Middle section of a splash-proof servo housing; it carries motor, sensor and gears. Datum: housing floor z=0, plan centre, x toward the output.

- Covers: 35.9x19.5, corners 3.3, seams z=6.4 and 18.8. Each has a 0.7 sealing ring squeezed to 0.52, the lower from z=5.88 to 6.4, the upper from z=20.65 to 21.17. Four 1.6 screws on 31.6x15.2. Top cover's 1.6 dowels: x=3.6, y=±6.7, from z=20.45 down to 17.45.
- Motor 15x10: x=-6.425, face z=12.4, nose 3.5, screws y=±4.75, pinion up to z=15.5.
- Sensor 9x9: x=9.4, face z=9.7, pilot 4.2, ears bearing at z=5.8, screws y=±6.1. Board top z=2.4, notched at x=13, y=±5.5.
- Bearing 10x2.5: x=9.4, top z=13.5, load 101 N.
- Pins 1.47: x=0.2 in a 2.6 bush; x=-7 held directly, its gear resting at z=18.9 under a bell 5.4 inside.
- Wheels: 11.4 across at x=0.2, z=13.7 to 15.3; 11.9 across at x=-7, z=15.55 to 17.15; 14.1 across at x=9.4, z=17.45 to 20.25.

20,000 a year.

Everything hangs on one wall between motor and gears, so I make that wall a deck and core the part from both sides. It is injection moulded in PA6-GF30, stiff enough for the 101 N bearing load.

The deck is 1.1 mm thick over the motor and 1.7 mm between the motor and the bearing. The bearing sits in a ring with a 1.1 mm wall, tied to the case by three ribs, which avoids a thick lump that would sink.

The pin at x = -7 stands almost over the motor pinion. A 4.8 mm post straddles that pinion and holds the pin 2.45 mm deep. It clears the bell by 0.3 mm all round, and is cut back where the first wheel passes.

A tongue 1.85 mm high presses the upper ring, and a 1.2 mm lip locates the lower one. Each dowel hole has three flats, 0.02 mm tight, so the top cover centres without play. Pegged legs find the board.

The part in FreeCAD (millimetres):

```python
"""Middle case."""

import math
import FreeCAD as App
import Part
from FreeCAD import Vector

CASE_L = 35.9
CASE_W = 19.5
CASE_R = 3.3
LOW_SEAM = 6.4
TOP_SEAM = 18.8
DRAFT, DEEP_DRAFT = 1, 0.5
WALL = 1.5
GEAR_SIDE_WALL = 1.7
CEILING_Z = 22.4
ROOM_CORNER, ROOM_R, ROOT_R = 4.7, 1.5, 0.4  # the sealed room's corners pass inside the screws
EDGE_R = 0.15
LEAD_IN = 0.3
GLAND_W = 0.9
GLAND_H = 0.52
LIP_PLAY = 0.05
TONGUE_H = 1.85
GROOVE_LAP = 0.2
LIP_H, LIP_T, LIP_NOTCH = 1.2, 0.8, 5  # the lower ring lies round a lip
GLAND_IN, GLAND_OUT = -LIP_PLAY, GLAND_W - LIP_PLAY  # outward from the room's outline
TONGUE_Z = TOP_SEAM + TONGUE_H
DOWEL_X, DOWEL_Y, DOWEL_D, DOWEL_L, DOWEL_BOSS_D = 3.6, 6.7, 1.6, 3, 3.2  # two dowels locate the top case without play
DOWEL_HOLE, DOWEL_CRUSH = 1.8, 0.02  # each hole is wide, and has three flats that centre its dowel
DOWEL_Z = TONGUE_Z - GROOVE_LAP
SCREW_PITCH = (31.6, 15.2)
SCREW_CLEAR = 1.8
SCREW_PILOT = 1.35
POT_SCREW_L = 4
DECK_Z, DECK_T, PIN_DECK_T = 13.5, 1.1, 1.7  # the deck is thicker between the motor and the lower bearing
UNDER_DECK = DECK_Z - DECK_T
FLOAT = 0.2  # the usual gap where a moulded face need not touch its neighbour
# each gear: module, teeth, shift
MOTOR_PINION, FIRST_WHEEL = (0.25, 9, 0.15), (0.25, 44, -0.15)
SECOND_PINION, THIRD_WHEEL = (0.3, 11, 0.4), (0.3, 37, -0.4)
THIRD_PINION, OUTPUT_WHEEL = (0.4, 12, 0.35), (0.4, 34, -0.35)


def pitch_r(gear):
    module, teeth, shift = gear
    return module * teeth / 2


def tip_r(gear):
    module, teeth, shift = gear
    return pitch_r(gear) + module * (1 + shift)


def root_r(gear):
    module, teeth, shift = gear
    return pitch_r(gear) - module * (1.25 - shift)


OUTPUT_X = 9.4
CENTRE_X = OUTPUT_X - pitch_r(OUTPUT_WHEEL) - pitch_r(THIRD_PINION)
END_X = CENTRE_X - pitch_r(THIRD_WHEEL) - pitch_r(SECOND_PINION)
MOTOR_X = CENTRE_X - pitch_r(FIRST_WHEEL) - pitch_r(MOTOR_PINION)
GEAR_GAP, THRUST_GAP, BUSH_FLANGE_T = 0.25, 0.05, 0.15
FIRST_FACE = 1.6
OUTPUT_FACE = 2.8
THIRD_FACE = 1.7
FIRST_Z = DECK_Z + BUSH_FLANGE_T + THRUST_GAP
SECOND_Z = FIRST_Z + FIRST_FACE + GEAR_GAP
GEARS_TOP = CEILING_Z - BUSH_FLANGE_T - THRUST_GAP
THIRD_Z = GEARS_TOP - THIRD_FACE
OUTPUT_Z = THIRD_Z - GEAR_GAP - OUTPUT_FACE
BELL_WEB = 1.3
BELL_H = THIRD_Z - THRUST_GAP - GEAR_GAP - SECOND_Z
SECOND_PINION_Z = SECOND_Z + BELL_H - BELL_WEB
MOTOR_PINION_Z, MOTOR_PINION_L = FIRST_Z - FLOAT, FIRST_FACE + 2 * FLOAT
PIN_D = 1.47
BORE_LEAD_IN = 0.15
BUSH_SEAT = 2.58
BUSH_LEAD_IN = 0.2
END_PIN_Z = 16.4
POST_D = 4.8
POST_FOOT_D = 6.2
POST_HOLE = PIN_D - 0.015
POST_Z = SECOND_PINION_Z - THRUST_GAP
PINION_ROOM_D, PINION_ROOM_Z = 3.2, MOTOR_PINION_Z + MOTOR_PINION_L + GEAR_GAP
BEARING_W = 2.5
LOWER_BEARING_Z = DECK_Z - BEARING_W
SEAT_D, SEAT_LEDGE, SEAT_RELIEF = 9.95, 0.6, 0.12
SEAT_WALL, SEAT_RIB, END_RIB, LOW_DECK_X = 1.1, 1, 4, 5.4
UNDER_LOW_DECK = LOWER_BEARING_Z - DECK_T
MOTOR_D, MOTOR_L, MOTOR_NOSE_D, MOTOR_NOSE_H, MOTOR_PLAY = 15, 10, 3.5, 0.6, 0.15
MOTOR_SCREW_Y = 4.75
POT_W = 9
POT_H = 4.3
POT_PILOT_D = 4.2
POT_EAR_Y, POT_EAR_W, POT_EAR_T, POT_BOSS_W = 6.1, 2.8, 0.4, 3.4
POT_Z = UNDER_LOW_DECK - FLOAT - POT_H
BOARD_T = 0.8
BOARD_TOP = UNDER_DECK - MOTOR_L
BOARD_Z = BOARD_TOP - BOARD_T
PEG_Z = BOARD_Z - 0.4
LEG_X = 13
LEG_Y = 5.5
LEG_D = 1.6
PEG_D = 0.9


def rounded_polygon(corners, r):
    """A convex wire with all its corners rounded."""
    arcs = []
    for i, corner in enumerate(corners):
        back = (corners[i - 1] - corner).normalize()
        ahead = (corners[(i + 1) % len(corners)] - corner).normalize()
        half = back.getAngle(ahead) / 2
        reach = r / math.tan(half)
        middle = corner + (back + ahead).normalize() * (r / math.sin(half) - r)
        arcs.append((corner + back * reach, middle, corner + ahead * reach))
    edges = []
    for i, arc in enumerate(arcs):
        edges.append(Part.Arc(*arc).toShape())
        edges.append(Part.LineSegment(arc[2], arcs[(i + 1) % len(arcs)][0]).toShape())
    return Part.Wire(edges)


def rectangle_corners(x, y, z, length, width):
    a, b = length / 2, width / 2
    return [Vector(x + a, y - b, z), Vector(x + a, y + b, z), Vector(x - a, y + b, z), Vector(x - a, y - b, z)]


def slot(x, y, z, spacing, d, angle):
    """A slot's wire, from the spacing of its end centres and its width."""
    turn = math.radians(angle)
    along = Vector(math.cos(turn), math.sin(turn), 0)
    across = Vector(-math.sin(turn), math.cos(turn), 0)
    a = Vector(x, y, z) + along * (spacing / 2)
    b = Vector(x, y, z) - along * (spacing / 2)
    r = d / 2
    return Part.Wire([
        Part.Arc(a - across * r, a + along * r, a + across * r).toShape(),
        Part.LineSegment(a + across * r, b + across * r).toShape(),
        Part.Arc(b + across * r, b - along * r, b - across * r).toShape(),
        Part.LineSegment(b - across * r, a - across * r).toShape(),
    ])


def prism(wire, height):
    return Part.Face(wire).extrude(Vector(0, 0, height))


def tapered(outline, start, end, taper):
    """A solid from height start to height end, narrowing by its draft. The outline is a function of height and growth."""
    shrink = abs(end - start) * math.tan(math.radians(taper))
    return Part.makeLoft([outline(start, 0), outline(end, -shrink)], True, True)


def tapered_box(x, length, width, bottom, height, taper):
    def outline(z, grow):
        corners = rectangle_corners(x, 0, z, length + 2 * grow, width + 2 * grow)
        return Part.makePolygon(corners + corners[:1])
    return tapered(outline, bottom, bottom + height, taper)


def tapered_post(d, x, bottom, height):
    r = d / 2
    return Part.makeCone(r, r - height * math.tan(math.radians(DRAFT)), height, Vector(x, 0, bottom))


def edges_at(shape, z):
    return [e for e in shape.Edges if all(abs(v.Z - z) < 1e-5 for v in e.Vertexes)]


def revolved(points):
    """A solid turned about Z from (radius, height) points."""
    corners = [Vector(r, 0, z) for r, z in points]
    return Part.Face(Part.makePolygon(corners + corners[:1])).revolve(Vector(0, 0, 0), Vector(0, 0, 1), 360)


def pocket(outline, mouth, floor, taper):
    """The room that a core leaves: it narrows from its mouth to its floor, and is rounded there."""
    core = tapered(outline, mouth, floor, taper)
    return core.makeFillet(ROOT_R, edges_at(core, floor))


def bore(d, x, mouth, floor, y=0, lead_in=LEAD_IN):
    """The room of an upright hole from height mouth to height floor, with a chamfer at its mouth."""
    way = math.copysign(1, floor - mouth)
    room = revolved([(0, mouth), (d / 2 + lead_in, mouth), (d / 2, mouth + way * lead_in), (d / 2, floor), (0, floor)])
    return room.translated(Vector(x, y, 0))


def room_outline(z=0, grow=0, side_wall=WALL):
    """The sealed room in plan, grown all round."""
    x = CASE_L / 2 - WALL + grow
    y = CASE_W / 2 - side_wall + grow
    c = ROOM_CORNER + WALL - side_wall + 2 * grow * math.tan(math.pi / 8) / math.sqrt(2)
    corners = [(x, c - y), (x, y - c), (x - c, y), (c - x, y), (-x, y - c), (-x, c - y), (c - x, -y), (x - c, -y)]
    return rounded_polygon([Vector(a, b, z) for a, b in corners], ROOM_R + grow)


def gear_room_outline(z=0, grow=0):
    return room_outline(z, grow, GEAR_SIDE_WALL)


def lip_room_outline(z=0, grow=0):
    return room_outline(z, grow + GLAND_IN - LIP_T)


def case_outline(z=0, grow=0):
    return rounded_polygon(rectangle_corners(0, 0, z, CASE_L + 2 * grow, CASE_W + 2 * grow), CASE_R + grow)


def bearing_seat(mouth, way):
    """The room of a ball bearing. Its outer ring stops on a ledge, and the floor is relieved for the inner one."""
    r, ledge = SEAT_D / 2, mouth + way * BEARING_W
    room = revolved([(0, mouth), (r + LEAD_IN / 2, mouth), (r, mouth + way * LEAD_IN), (r, ledge), (r - SEAT_LEDGE, ledge),
                     (r - SEAT_LEDGE - SEAT_RELIEF, ledge + way * SEAT_RELIEF), (0, ledge + way * SEAT_RELIEF)])
    return room.translated(Vector(OUTPUT_X, 0, 0))


def seat_coring():
    """Pockets that leave the lower bearing's seat standing as a ring, tied to the walls by three ribs."""
    depth = BEARING_W + ROOT_R
    coring = pocket(gear_room_outline, TONGUE_Z, LOWER_BEARING_Z, DEEP_DRAFT)
    coring = coring.common(tapered_box(LOW_DECK_X + CASE_L / 2, CASE_L, CASE_W, LOWER_BEARING_Z, depth, -DRAFT))
    coring = coring.cut(Part.makeCone(SEAT_D / 2 + SEAT_WALL, SEAT_D / 2 + SEAT_WALL - 0.05, depth,
                                      Vector(OUTPUT_X, 0, LOWER_BEARING_Z)))
    for length, width in ((SEAT_RIB, CASE_W), (CASE_L, END_RIB)):
        coring = coring.cut(tapered_box(OUTPUT_X, length, width, LOWER_BEARING_Z, depth, DRAFT))
    return coring


def dowel_boss(side):
    def outline(z, grow):
        r = DOWEL_BOSS_D / 2 + grow
        left, right = Vector(DOWEL_X - r, side * DOWEL_Y, z), Vector(DOWEL_X + r, side * DOWEL_Y, z)
        back = Vector(0, side * 2, 0)
        return Part.Wire([
            Part.Arc(left, Vector(DOWEL_X, side * (DOWEL_Y - r), z), right).toShape(),
            Part.LineSegment(right, right + back).toShape(),
            Part.LineSegment(right + back, left + back).toShape(),
            Part.LineSegment(left + back, left).toShape(),
        ])
    return tapered(outline, DECK_Z, DOWEL_Z - FLOAT, DEEP_DRAFT)


def dowel_hole(side):
    mouth, floor = DOWEL_Z - FLOAT, DOWEL_Z - DOWEL_L - 1
    corner_r = 2 * (DOWEL_D / 2 - DOWEL_CRUSH)
    angles = [math.radians(side * 90 + turn) for turn in (0, 120, 240)]
    corners = [Vector(corner_r * math.cos(a), corner_r * math.sin(a), floor) for a in angles]
    room = Part.makeCylinder(DOWEL_HOLE / 2, mouth - floor, Vector(0, 0, floor))
    room = room.common(prism(Part.makePolygon(corners + corners[:1]), mouth - floor))
    lead = LEAD_IN + EDGE_R
    room = room.fuse(Part.makeCone(DOWEL_D / 2 - EDGE_R, DOWEL_D / 2 + LEAD_IN, lead, Vector(0, 0, mouth - lead)))
    return room.translated(Vector(DOWEL_X, side * DOWEL_Y, 0))


def pinion_room():
    """Takes the motor's nose as a pilot, and reaches up into the post."""
    nose, top = MOTOR_NOSE_D / 2 + 0.02, UNDER_DECK + MOTOR_NOSE_H + FLOAT / 2
    room = bore(2 * nose, MOTOR_X, UNDER_DECK, top, lead_in=BUSH_LEAD_IN)
    return room.fuse(Part.makeCone(nose, PINION_ROOM_D / 2, PINION_ROOM_Z - top, Vector(MOTOR_X, 0, top)))


def room_beyond(x, bottom, top):
    """A slab that fills the sealed room from x to its output end."""
    slab = prism(room_outline(bottom), top - bottom)
    return slab.common(Part.makeBox(CASE_L, CASE_W, CASE_W, Vector(x, -CASE_W / 2, 0)))


def make_middle_case():
    # carries the end pin over the motor pinion, and is cut back for the first wheel
    post = tapered_post(POST_D, END_X, DECK_Z, POST_Z - 0.3 - DECK_Z)
    post = post.makeFillet(0.3, edges_at(post, POST_Z - 0.3))
    post = post.fuse(tapered_post(POST_FOOT_D, END_X, DECK_Z, SECOND_Z - GEAR_GAP - DECK_Z))
    post = post.fuse(Part.makeCylinder(root_r(SECOND_PINION), 0.3, Vector(END_X, 0, POST_Z - 0.3)))
    post = post.cut(Part.makeCone(tip_r(FIRST_WHEEL) + 0.15, tip_r(FIRST_WHEEL) + FLOAT, POST_Z - DECK_Z,
                                  Vector(CENTRE_X, 0, DECK_Z)))

    # the deck steps down under the lower bearing
    low_deck = room_beyond(MOTOR_X + MOTOR_D / 4, UNDER_DECK - PIN_DECK_T + DECK_T, UNDER_DECK)
    low_deck = low_deck.fuse(room_beyond(LOW_DECK_X - DECK_T, UNDER_LOW_DECK, UNDER_DECK))
    low_deck = low_deck.fuse(Part.makeCylinder(SEAT_D / 2 + SEAT_WALL, UNDER_DECK - UNDER_LOW_DECK,
                                               Vector(OUTPUT_X, 0, UNDER_LOW_DECK)))
    low_deck = low_deck.removeSplitter()

    peg = Part.makeCylinder(PEG_D / 2, BOARD_TOP - PEG_Z, Vector(0, 0, PEG_Z))
    peg = peg.makeChamfer(LEAD_IN, edges_at(peg, PEG_Z))

    # lead-ins for the covers
    tongue = prism(gear_room_outline(TOP_SEAM, GLAND_OUT - LIP_PLAY), TONGUE_H)
    tongue = tongue.makeChamfer(EDGE_R, edges_at(tongue, TONGUE_Z))
    lip = prism(room_outline(LOW_SEAM, GLAND_IN), -LIP_H)
    lip = lip.makeChamfer(EDGE_R, edges_at(lip, LOW_SEAM - LIP_H))
    case = tapered(case_outline, TOP_SEAM, LOW_SEAM, DEEP_DRAFT).fuse(tongue).fuse(lip)

    case = case.cut(pocket(gear_room_outline, TONGUE_Z, DECK_Z, DEEP_DRAFT))
    # the end wall is scooped for the output gear
    case = case.cut(Part.makeCone(tip_r(OUTPUT_WHEEL) + 0.13, tip_r(OUTPUT_WHEEL) + 0.16, TONGUE_Z - OUTPUT_Z + GEAR_GAP,
                                  Vector(OUTPUT_X, 0, OUTPUT_Z - GEAR_GAP)))
    case = case.cut(pocket(lip_room_outline, LOW_SEAM - LIP_H, UNDER_DECK, DEEP_DRAFT))
    case = case.fuse(post).fuse(low_deck).removeSplitter()
    case = case.cut(seat_coring()).cut(bearing_seat(DECK_Z, -1))
    # the side walls are scooped for the motor
    case = case.cut(Part.makeCone(MOTOR_D / 2 + MOTOR_PLAY + 0.07, MOTOR_D / 2 + MOTOR_PLAY, UNDER_DECK - LOW_SEAM + LIP_H,
                                  Vector(MOTOR_X, 0, LOW_SEAM - LIP_H)))
    # where that leaves the lip thin, it only backs the seal
    case = case.cut(Part.makeBox(LIP_NOTCH, CASE_W, LIP_H,
                                 Vector(MOTOR_X - LIP_NOTCH / 2, -CASE_W / 2, LOW_SEAM - GLAND_H - LIP_H)))

    for side in (-1, 1):
        # bosses for the top case's dowels
        case = case.fuse(dowel_boss(side)).cut(dowel_hole(side))

        def boss(z, grow):  # screw bosses for the sensor
            width = POT_BOSS_W + 2 * grow
            y = side * (POT_W / 2 + 0.1 + POT_BOSS_W / 2)
            return rounded_polygon(rectangle_corners(OUTPUT_X, y, z, width, width), ROOT_R + grow)

        case = case.fuse(tapered(boss, UNDER_LOW_DECK, POT_Z + POT_EAR_T, DEEP_DRAFT))

        # legs that the board bears against, on ribs in the corners
        def rib(z, grow):
            return slot(LEG_X + 0.05, side * (LEG_Y + 0.05), z, 0.15, LEG_D + 0.15 + 2 * grow, side * 45)

        case = case.fuse(tapered(rib, UNDER_LOW_DECK, LOW_SEAM - LIP_H, DEEP_DRAFT))
        leg = Part.makeCone(LEG_D / 2 - 0.05, LEG_D / 2, LOW_SEAM - LIP_H - BOARD_TOP, Vector(LEG_X, side * LEG_Y, BOARD_TOP))
        case = case.fuse(leg).fuse(peg.translated(Vector(LEG_X, side * LEG_Y, 0)))
    case = case.removeSplitter()

    # the lip is scooped for the sensor's ears
    case = case.cut(prism(slot(OUTPUT_X, 0, POT_Z + POT_EAR_T, 2 * POT_EAR_Y, POT_EAR_W + FLOAT, 90), -LIP_H))
    for y in (-POT_EAR_Y, POT_EAR_Y):
        case = case.cut(bore(SCREW_PILOT, OUTPUT_X, POT_Z + POT_EAR_T, POT_Z + POT_SCREW_L + 0.6, y, BUSH_LEAD_IN))
    for room in (bore(POT_PILOT_D + 0.1, OUTPUT_X, UNDER_LOW_DECK, LOWER_BEARING_Z), pinion_room(),
                 bore(BUSH_SEAT, CENTRE_X, DECK_Z, UNDER_DECK, lead_in=BUSH_LEAD_IN),
                 bore(POST_HOLE, END_X, POST_Z, END_PIN_Z, lead_in=BORE_LEAD_IN)):
        case = case.cut(room)
    for y in (-MOTOR_SCREW_Y, MOTOR_SCREW_Y):
        case = case.cut(Part.makeCylinder(SCREW_CLEAR / 2, DECK_T, Vector(MOTOR_X, y, UNDER_DECK)))
    for x in (-SCREW_PITCH[0] / 2, SCREW_PITCH[0] / 2):
        for y in (-SCREW_PITCH[1] / 2, SCREW_PITCH[1] / 2):
            case = case.cut(Part.makeCylinder(SCREW_CLEAR / 2, TOP_SEAM - LOW_SEAM, Vector(x, y, LOW_SEAM)))
    return case.removeSplitter()


result = make_middle_case()
Part.show(result)
```
